A centrifuge bucket made for one large vessel must also take four blood tubes. This part holds them in it, and lifts out with all four.

Datum: the bucket's inner floor and axis.
- The bore is 40 mm, widened by four round lobes of 18 mm centred 13.5 mm from the axis. The floor's corner radius is 3 mm, the rim is at 88.
- Tubes are 13 × 100 mm with round ends; their caps are 16 mm across and reach 109 mm above the tube's end.
- Tube ends may stand at most 5 mm above the floor.
- Nothing may rise above 119, where the lid begins.
- In a run each filled tube presses towards the floor with about 260 N.
- Autoclaved at 121 °C for 20 minutes; touched by blood.

Each machine has four: 12,000 a year.

Steam at 121 °C and contact with blood point to medical polypropylene, and the shape to injection moulding.

Four sleeves stand in the four lobes, 19.1 mm apart, so the 16 mm caps clear each other by 3 mm. Each bore grows from 13.3 mm at the floor to 13.9 at the mouth: the core draws out and the tube still stands straight. The walls are 1.4 mm at the bottom. Webs and a top plate tie the sleeves together.

The tube's round end sits in a round floor, 3 mm above the bucket's. Below it the sleeve narrows to a foot 8 mm across, which clears the bucket's corner radius. With its share of the adapter, a foot carries about 380 N on 50 mm², or 7.6 MPa, well under polypropylene's yield of about 30.

A thin stem rises between the caps to 116 mm. Its 6 mm head stands just above them for two fingers, and needs slides in the mould.

The part in build123d (millimetres):

```python
"""Adapter. z = 0 is the axis on which the bucket swings, 65 above the bucket's inner floor."""

import math
from build123d import *

BUCKET_FLOOR = -65
BORE_D = 40
LOBE_D = 18
LOBE_R = 13.5
LEAD_IN = 0.6
TUBE_HOLE, TUBE_MOUTH, TUBE_SEAT, ADAPTER_TOP, ADAPTER_WALL, ADAPTER_DRAFT = 13.3, 13.9, -62, 12, 1.4, 0.5  # 13 x 100 blood tube
STEM_D, STEM_HEAD, STEM_TOP, ADAPTER_FOOT = 4.5, (6, 3), 51, (4, 7)
TUBE_D = 12.6
LOBES = [(LOBE_R * math.cos(math.radians(a)), LOBE_R * math.sin(math.radians(a))) for a in (45, 135, 225, 315)]
UP = (Align.CENTER, Align.CENTER, Align.MIN)
DOWN = (Align.CENTER, Align.CENTER, Align.MAX)


def outline(points, radii=None):
    """A closed polygon; radii: {corner's number: radius}."""
    with BuildSketch(mode=Mode.PRIVATE) as shape:
        with BuildLine():
            Polyline(points, close=True)
        make_face()
        for k, r in (radii or {}).items():
            fillet(shape.vertices().sort_by_distance((*points[k], 0))[0], r)
    face = shape.face()
    return face if face.normal_at().Z > 0 else -face


def spun(profile):
    """A profile in radius and height, revolved about z."""
    with BuildPart(mode=Mode.PRIVATE) as part:
        with BuildSketch(Plane.XZ):
            add(profile)
        revolve(axis=Axis.Z)
    return part.part


grow = math.tan(math.radians(ADAPTER_DRAFT + 0.02))
plate, r, pitch, web = ADAPTER_TOP - 2, TUBE_HOLE / 2, LOBE_R * math.sqrt(2), 2.6
with BuildPart() as adapter:
    with BuildSketch(Plane.XY.offset(plate)):
        Circle(BORE_D / 2 - 0.4)
        with Locations(*LOBES):
            Circle(LOBE_D / 2 - 0.2)
    extrude(amount=ADAPTER_TOP - plate)
    with Locations(*[(x, y, BUCKET_FLOOR) for x, y in LOBES]):
        outer, high = r + ADAPTER_WALL, plate - BUCKET_FLOOR
        add(spun(outline([(0, 0), (ADAPTER_FOOT[0], 0), (outer, ADAPTER_FOOT[1]), (outer + grow * high, high), (0, high)])))
    with BuildSketch(Plane.XY.offset(plate)):  # webs between the sleeves
        Rectangle(pitch + web, pitch + web)
        Rectangle(pitch - web, pitch - web, mode=Mode.SUBTRACT)
    extrude(amount=plate - BUCKET_FLOOR, dir=(0, 0, -1), taper=ADAPTER_DRAFT + 0.02)
    with Locations(*[(x, y, TUBE_SEAT) for x, y in LOBES]):  # round floors carry the tubes' ends
        mouth, deep = TUBE_MOUTH / 2, ADAPTER_TOP - TUBE_SEAT
        add(spun(outline([(0, 0), (r, 0), (mouth, deep - LEAD_IN), (mouth + LEAD_IN, deep), (0, deep)], {1: TUBE_D / 2})), mode=Mode.SUBTRACT)
    with Locations((0, 0, ADAPTER_TOP)):
        Cone(STEM_D / 2, STEM_D / 2 - grow * (STEM_TOP - ADAPTER_TOP), STEM_TOP - ADAPTER_TOP, align=UP)
    with Locations((0, 0, STEM_TOP)):
        Cylinder(STEM_HEAD[0] / 2, STEM_HEAD[1], align=DOWN)
    fillet(adapter.edges().sort_by(Axis.Z)[-1], 1)

result = adapter.part
```
